An oven's safety cut-out opens at 300 °C, and its phial, 6 mm in diameter and 60 mm long on a 1.5 mm capillary, has to be slid in from a cool bay and lie against the steel plate of the floor heater. Measured inward from the lagging's outer face, where the phial enters, the plate runs from 131 to 411 mm and the heater's winding behind it from 156 to 386 mm; across the plate, from its front edge, the free strip lies between another sensor's tube at 14.2 mm and the flanges of the heater's nuts at 27.9 mm, with 13.4 mm of height between plate and lagging. It is outside the vacuum, carries no load but its own weight, and 600 are made a year.

The phial must be replaceable from the bay without opening the lagging, so it needs a straight guide from the lagging's face to the winding. A length of 9.525 × 1.2 mm tube in 304 does this. It is sawn from stock, pinched at its inner end, and can be welded to the stainless heater plate so that it takes up the plate's heat.

The bore is 7.1 mm, which gives the 6 mm phial 1.1 mm of play to slide through 290 mm. Outside, 9.5 mm fits the 13.7 mm strip between the neighbouring tube and the nuts, and leaves 3.9 mm to the lagging.

The length sets where the cut-out measures. With the phial at its stop, it lies from about 234 to 294 mm, all of it over the winding and 78 mm in from the winding's edge, where the plate is not cooled by its end. About 159 mm of the tube lies on the plate. Neither end needs welding shut, since there is no vacuum to hold, but the inner end needs a stop: out of the full 7.1 mm bore, a 6 mm phial that is pushed too far comes into the gap beyond, away from the tube that heats it, and the cut-out opens late. So the last 10 mm of the tube is pinched, down to an opening 4 mm high. The phial stops where the height falls to 6 mm, about 6 mm short of the tube's end. The pinch spreads the end to 12.1 mm, which the 13.7 mm strip still takes. It must lie flat to the plate when the tube is welded: on edge, it would hold the tube's end 1.3 mm off.

The part in FreeCAD (millimetres):

```python
"""Bulb pocket."""

import FreeCAD as App
import Part
from FreeCAD import Vector

POCKET_LENGTH = 300
POCKET_WALL = 1.2
BULB_POCKET = 9.525
PINCH_LENGTH = 10
PINCH_WIDTH, PINCH_HEIGHT = 9.7, 4  # the opening at the inner end, along the plate and up from it; it stops the 6 mm phial


def pinched_rod(diameter, width, height):
    """A round rod that flattens toward its inner end."""
    sections = [Part.Circle(Vector(0, 0, z), Vector(0, 0, 1), diameter / 2) for z in (0, POCKET_LENGTH - PINCH_LENGTH)]
    sections.append(Part.Ellipse(Vector(0, 0, POCKET_LENGTH), width / 2, height / 2))
    return Part.makeLoft([Part.Wire(section.toShape()) for section in sections], True, True)


def pocket_tube(diameter):
    outer = pinched_rod(diameter, PINCH_WIDTH + 2 * POCKET_WALL, PINCH_HEIGHT + 2 * POCKET_WALL)
    inner = pinched_rod(diameter - 2 * POCKET_WALL, PINCH_WIDTH, PINCH_HEIGHT)
    return outer.cut(inner)


pocket = pocket_tube(BULB_POCKET)

result = pocket
Part.show(result)
```
